Wheel of a 120 mm axial fan: at least 50 l/s against 150 Pa at 5,000 rpm, anticlockwise seen from the inlet. Heights are from the closed upper face of the steel rotor cup that drives it.

- Cup: 53 mm across, 22.5 mm high, outer bend 4.5 mm, floor 1.5 mm thick. Three 2.5 mm holes at radius 6.7 mm are free for fastening. Nine 5 mm vents at radius 15 mm, the first 20 degrees from a fastening hole, let out warm air that must escape at the rim.
- Under the floor, fastenings have room between radius 4.5 and 8.9 mm.
- A rivet head, 8.2 x 0.5 mm, stands at the cup's centre.
- Duct: radius 57.7 mm. Inlet face at +5.1 mm; eleven struts and the motor base at -21.9 mm. The wheel may sink 0.8 mm.
- In a drop the wheel pulls off the cup with 80 N.
- Must be balanced after assembly. Air to 70 °C, UL 94 V-0, 200,000 a year.

Nine blades against eleven struts share no factor, which avoids a strong tone. At 113 mm across they leave 1.2 mm to the duct.

I mould the wheel in PBT-GF30 V0, through three gates sunk in the hub's face. The tool opens straight, so blades mustn't overlap in plan: each covers about 38 of its 40 degrees at the root and 30 at the tip. They fall 18.5 mm over that arc, about 45 degrees steep at the root and 32 at the tip, where the speed is higher. Thickness runs from 1 mm at the edges to about 2 mm in the middle.

The hub is a cone with walls near 2 mm. Nine ribs inside seat it on the cup and fling the warm air out at the rim; the vents lie between them. Three pegs go through the cup and are staked hot into 3.6 mm heads. 80 N on three 2.5 mm pegs is 5.4 MPa.

Two grooves in the face take balancing putty, and the bays at the rim take more.

The part in CadQuery (millimetres):

```python
"""Impeller, inlet up. Heights are from the hub's lower rim; the closed upper face of the cup, here called the yoke, is at 20.4 mm."""

import cadquery as cq
from math import cos, hypot, radians, sin, tan

SIDE = 120
DEPTH = 38
DRAFT, SHUT_DRAFT = 1, 3
MARK_DEPTH = 0.1
ROTOR_Z, HUB_H, HUB_TOP_R, HUB_R, SKIRT_H = 12.5, 24, 27.8, 30.8, 2.5
FACE_R, CROWN_R, CROWN_DROP = 20, 22.8, 0.3
GROOVE_W, GROOVE_PITCH, GROOVE_DEPTH = 1.4, 2.3, 1.2
GATES, GATE_R, GATE_ANGLE, GATE_D, GATE_DEPTH, PIP_D, PIP_H = 3, 8.3, -6, 3.8, 0.5, 1.6, 0.2
STAMP_AT, STAMP_D = (14.6, 172), 3.2
BLADES, TIP_R, NOSE_Z, BLADE_DROP, EDGE_T, NOSE_R, TAIL_R = 9, 56.5, 22.2, 18.5, 1, 1.2, 6.5
BLADE_ROWS = [  # radius, angles of the leading and trailing edge, camber, thickness
    (26, -8, -47.5, 0.5, 2.2), (32, -8.5, -44.5, 0.55, 2.1), (38, -8.3, -42, 0.6, 2), (44, -7.6, -39.3, 0.65, 1.9),
    (50, -6.4, -37, 0.7, 1.8), (56, -4.7, -35, 0.75, 1.7), (62, -2.5, -33.3, 0.8, 1.6)]
HUB_WALL, FACE_T, GROOVE_FLOOR = 1.8, 2.2, 1.6
HUB_RIB_T, HUB_RIB_ANGLE, ROOT_CORE = 1.3, -2, (-12, -38)  # one rib and one cored sector a blade
YOKE_Z, YOKE_D, YOKE_H, YOKE_T, YOKE_BEND = 10.4, 53, 22.5, 1.5, 3
PEGS, PEG_R, PEG_D, PEG_HEAD_D, PEG_HEAD_H, PEG_PAD_D = 3, 6.7, 2.5, 3.6, 0.9, 3.8
YOKE_TOP = YOKE_Z + YOKE_H
YOKE_SEAT = YOKE_TOP - ROTOR_Z
SLOPE = tan(radians(DRAFT))


def polar(r, angle, z=0):
    return cq.Vector(r * cos(radians(angle)), r * sin(radians(angle)), z)


def per_blade(shape):
    """A copy of the shape for each blade, round the axis."""
    return cq.Workplane().polarArray(0, 0, 360, BLADES).eachpoint(lambda loc: shape.moved(loc))


def under_blade(side):
    """All that lies under a blade's upper face (side 1), its middle (0) or its lower face (-1), drafted for the mould's shut-off."""
    rows = []
    for r, nose, tail, camber, thick in BLADE_ROWS:
        rows.append([])
        for k in range(9):
            s = (k / 7 - 0.02) * 1.02  # along the chord, and a little past both edges
            slope = BLADE_DROP * (1 - camber + 2 * camber * s) / (r * radians(nose - tail))
            half = (EDGE_T + (thick - EDGE_T) * 4 * s * (1 - s)) / 2 * hypot(1, slope)
            rows[-1].append(polar(r, nose + (tail - nose) * s, NOSE_Z - BLADE_DROP * s * (1 - camber + camber * s) + side * half))
    lean = tan(radians(SHUT_DRAFT))
    return cq.Solid.extrudeLinear(cq.Face.makeSplineApprox(rows), cq.Vector(lean, lean / 2, -1) * HUB_H)


def rounded_edge(edge, radius, side):
    """An edge of the blade's plan up to its rounded corner, the corner's arc, and the arc's end on the tip circle.
    The blade lies to the right of the edge (side 1) or to its left (-1)."""
    low, high = 0, 1
    for _ in range(50):
        at = (low + high) / 2
        centre = edge.positionAt(at) + edge.tangentAt(at).cross(cq.Vector(0, 0, side)) * radius
        if centre.Length < TIP_R - radius:
            low = at
        else:
            high = at
    edge = edge.trim(edge.paramAt(0), edge.paramAt(at))
    start, end = edge.endPoint(), centre.normalized() * TIP_R
    middle = centre + (start + end - centre * 2).normalized() * radius
    return edge, cq.Edge.makeThreePointArc(start, middle, end), end


def blade():
    nose, tail = (cq.Edge.makeSpline([polar(row[0], row[k]) for row in BLADE_ROWS]) for k in (1, 2))
    nose, nose_corner, nose_tip = rounded_edge(nose, NOSE_R, 1)
    tail, tail_corner, tail_tip = rounded_edge(tail, TAIL_R, -1)
    tip = cq.Edge.makeThreePointArc(nose_tip, (nose_tip + tail_tip).normalized() * TIP_R, tail_tip)
    root = cq.Edge.makeLine(tail.startPoint(), nose.startPoint())
    plan = cq.Wire.assembleEdges([nose, nose_corner, tip, tail_corner, tail, root])
    return (
        cq.Workplane(obj=plan)
        .toPending()
        .extrude(HUB_H)
        .cut(cq.Workplane().circle(HUB_TOP_R - 0.3).extrude(HUB_H))
        .intersect(under_blade(1))
        .cut(under_blade(-1))
    )


def under_parting():
    """All under the impeller's parting, which follows each blade and steps up to the next."""
    return (
        cq.Workplane(origin=(0, 0, SKIRT_H - DEPTH / 2))
        .box(SIDE + DEPTH, SIDE + DEPTH, DEPTH)
        .union(per_blade(under_blade(0)))
    )


def root_drum():
    """Under each blade the conical hub is filled out to this drum, so that it leaves the mould."""
    return (
        cq.Workplane("XZ")
        .polyline([(0, 0), (HUB_R + 0.1, 0), (HUB_R + 0.1 + HUB_H * SLOPE * 0.6, HUB_H), (0, HUB_H)])
        .close()
        .revolve(360, (0, 0, 0), (0, 1, 0))
    )


def hub():
    """The hub's outside: a cone with a crowned face, two balancing grooves and the gates' dimples."""
    rim = HUB_H - CROWN_DROP
    groove_z = HUB_H - GROOVE_DEPTH
    section = (
        cq.Sketch()
        .polygon([(0, SKIRT_H), (HUB_R, SKIRT_H), (HUB_TOP_R, rim), (CROWN_R, rim), (FACE_R, HUB_H), (0, HUB_H), (0, SKIRT_H)])
        .vertices(cq.selectors.NearestToPointSelector((HUB_TOP_R, rim, 0))).fillet(0.8).reset()
        .push([(CROWN_R + GROOVE_W / 2 + k * GROOVE_PITCH, HUB_H) for k in range(2)])
        .rect(GROOVE_W, 2 * GROOVE_DEPTH, mode="s").reset()
        .vertices(cq.selectors.BoxSelector((CROWN_R - 0.1, groove_z - 0.1, -1), (HUB_TOP_R, groove_z + 0.1, 1)))
        .fillet(0.4).reset()
    )
    dimples = (
        cq.Workplane(origin=(0, 0, HUB_H))
        .polarArray(GATE_R, GATE_ANGLE, 360, GATES)
        .circle(GATE_D / 2)
        .extrude(-GATE_DEPTH)
    )
    pips = (
        cq.Workplane(origin=(0, 0, HUB_H - GATE_DEPTH))
        .polarArray(GATE_R, GATE_ANGLE, 360, GATES)
        .circle(PIP_D / 2)
        .extrude(PIP_H)
    )
    stamp = cq.Workplane(origin=polar(*STAMP_AT, HUB_H).toTuple()).circle(STAMP_D / 2).extrude(-MARK_DEPTH)
    return (
        cq.Workplane("XZ")
        .placeSketch(section)
        .revolve(360, (0, 0, 0), (0, 1, 0))
        .cut(dimples)
        .union(pips)
        .cut(stamp)
    )


def yoke_room():
    """The yoke's outside as a solid, drafted below its bend."""
    r, bend_r = YOKE_D / 2, YOKE_BEND + YOKE_T
    bend = YOKE_SEAT - bend_r
    return (
        cq.Workplane("XZ")
        .lineTo(r + bend * SLOPE * 0.6, 0)
        .lineTo(r, bend)
        .threePointArc((r - bend_r + bend_r * cos(radians(45)), bend + bend_r * sin(radians(45))), (r - bend_r, YOKE_SEAT))
        .lineTo(0, YOKE_SEAT)
        .close()
        .revolve(360, (0, 0, 0), (0, 1, 0))
    )


def hub_room():
    """The hub's inside. Its ribs seat the yoke, and pump the motor's cooling air from the yoke's vents out at the rim.
    The bays at the rim take putty in the second balancing plane. Three pegs go through the yoke and are staked hot. They are drawn as staked; the mould makes them straight, 2.4 mm across and 3.65 mm long from the yoke's seat."""
    ceiling, under_grooves, rim_r = HUB_H - FACE_T, HUB_H - GROOVE_DEPTH - GROOVE_FLOOR, HUB_R - HUB_WALL
    top_r = rim_r - (HUB_R - HUB_TOP_R) * (under_grooves - SKIRT_H) / (HUB_H - CROWN_DROP - SKIRT_H)

    start, middle, end = (polar(rim_r + 0.2, angle) for angle in (ROOT_CORE[1], sum(ROOT_CORE) / 2, ROOT_CORE[0]))
    root_core = (
        cq.Workplane()
        .lineTo(start.x, start.y)
        .threePointArc((middle.x, middle.y), (end.x, end.y))
        .close()
        .extrude(HUB_H, taper=DRAFT * 0.6)
        .intersect(under_blade(-1).moved(cq.Location((0, 0, -EDGE_T))))
    )

    pads = (
        cq.Workplane(origin=(0, 0, ceiling))
        .polarArray(PEG_R, HUB_RIB_ANGLE, 360, PEGS)
        .circle(PEG_PAD_D / 2)
        .extrude(YOKE_SEAT - ceiling)
    )
    ribs = (
        cq.Workplane(origin=(0, 0, ceiling))
        .polarArray(PEG_R, HUB_RIB_ANGLE, 360, BLADES)
        .rect(HUB_R - PEG_R, HUB_RIB_T, centered=(False, True))
        .extrude(-ceiling, taper=DRAFT * 0.6)
        .union(pads)
        .cut(yoke_room())
    )

    section = (
        cq.Sketch()
        .polygon([(0, 0), (rim_r + 0.3, 0), (rim_r, SKIRT_H), (top_r, under_grooves), (CROWN_R - 1, under_grooves),
                  (FACE_R, ceiling), (0, ceiling), (0, 0)])
        .vertices(cq.selectors.NearestToPointSelector((top_r, under_grooves, 0))).fillet(HUB_WALL).reset()
    )
    room = (
        cq.Workplane("XZ")
        .placeSketch(section)
        .revolve(360, (0, 0, 0), (0, 1, 0))
        .union(per_blade(root_core.val()))
        .cut(ribs)
    )
    for k, (d, h) in enumerate([(PEG_D, YOKE_T), (PEG_HEAD_D, PEG_HEAD_H)]):
        room = room.cut(
            cq.Workplane(origin=(0, 0, YOKE_SEAT - k * YOKE_T))
            .polarArray(PEG_R, HUB_RIB_ANGLE, 360, PEGS)
            .circle(d / 2)
            .extrude(-h)
        )
    return room


def make_impeller():
    return (
        under_parting()
        .intersect(root_drum())
        .union(hub())
        .union(per_blade(blade().val()))
        .cut(hub_room())
    )


result = make_impeller()
```
